At the tail of a thin shaft in a robot joint, one small part must hold a sensor magnet and also clamp the inner ring of the tail bearing.

Let z = 0 be that ring's rear face, z rearward. The shaft has an M4 x 0.5 thread that ends at z 4.1. The bearing is 4 x 8 x 3; its inner ring measures Ø5.4 outside, and the outer ring, from Ø6.6, turns at up to 3,000 rpm. So does the 8 mm bore around the part, which ends at z 4.6.

The magnet is Ø6 x 1.5, magnetised across its diameter, and is bonded in. Its rear face belongs at z 6.1, 0.6 mm from the sensor chip. The part is fitted from behind with the magnet already in place, and must unscrew for service. 1,500 a year.

The part is a nut with a cup on its end. Brass is non-magnetic, so the cup doesn't draw the magnet's field away from the chip, and it turns cleanly at this size.

The stem is Ø5.7, and its chamfered end presses on the bearing's inner ring only. Clamping face, stem and thread are cut in one chucking, and the magnet's seat true to the stem, since a magnet off centre falsifies the angle.

From z 3.8 the stem widens to a cup of Ø7.6, which still clears the turning bore by 0.2 mm. The magnet sits on a shoulder at z 4.6, 0.5 mm behind the shaft's end, so the nut tightens on the bearing and never on the shaft.

The magnet fills the middle, so a screwdriver has no place there. A slot 1.5 mm wide and 0.8 mm deep across the cup's rim takes a forked driver.

CAD program (build123d, mm):

```python
"""Magnet hub. Also the tail bearing's nut. With it unscrewed, the output shaft comes out at the front and the gear can be opened."""

import math
from build123d import *

EDGE = 0.2
GLUE_PLAY = 0.04
TAIL_BORE = 4
TAIL_BALL_W = 3
TAIL_BALL_AT = 30
MAGNET_HUB_AT = TAIL_BALL_AT + TAIL_BALL_W
MAGNET_D, MAGNET_T, MAGNET_AT, MAGNET_CUP_D, MAGNET_STEM_D, MAGNET_STEM_L = 6, 1.5, 37.6, 7.6, 5.7, 3.8
DRIVER_SLOT_W, DRIVER_SLOT_DEPTH = 1.5, 0.8


def chamfered(outline):
    """The outline's points (diameter, z), with each chamfer as its two ends."""
    points = []
    for k, (d, z, *size) in enumerate(outline):
        if not size:
            points.append((d, z))
            continue
        for other in (outline[k - 1], outline[(k + 1) % len(outline)]):
            share = size[0] / math.hypot((other[0] - d) / 2, other[1] - z)
            points.append((d + (other[0] - d) * share, z + (other[1] - z) * share))
    return points


def half_section(outside, bore=None):
    """The sketch to revolve. Outside and bore both run from front to rear; without a bore the piece is solid."""
    bore = bore or [(0, outside[0][1]), (0, outside[-1][1])]
    with BuildSketch(Plane.XZ) as section:
        with BuildLine():
            Polyline([(d / 2, z) for d, z in chamfered(outside + bore[::-1])], close=True)
        make_face()
    return section.sketch


MAGNET_Z = MAGNET_AT - MAGNET_HUB_AT
MAGNET_HUB_OUTSIDE = [(MAGNET_STEM_D, 0, EDGE), (MAGNET_STEM_D, MAGNET_STEM_L), (MAGNET_CUP_D, MAGNET_STEM_L), (MAGNET_CUP_D, MAGNET_Z + MAGNET_T)]
MAGNET_HUB_INSIDE = [(TAIL_BORE, 0), (TAIL_BORE, MAGNET_Z), (MAGNET_D + GLUE_PLAY, MAGNET_Z), (MAGNET_D + GLUE_PLAY, MAGNET_Z + MAGNET_T, EDGE)]

with BuildPart() as part:
    revolve(half_section(MAGNET_HUB_OUTSIDE, MAGNET_HUB_INSIDE), Axis.Z)
    with BuildSketch(Plane.XY.offset(MAGNET_Z + MAGNET_T)):  # for a forked driver
        Rectangle(2 * MAGNET_CUP_D, DRIVER_SLOT_W)
    extrude(amount=-DRIVER_SLOT_DEPTH, mode=Mode.SUBTRACT)

result = part.part
```
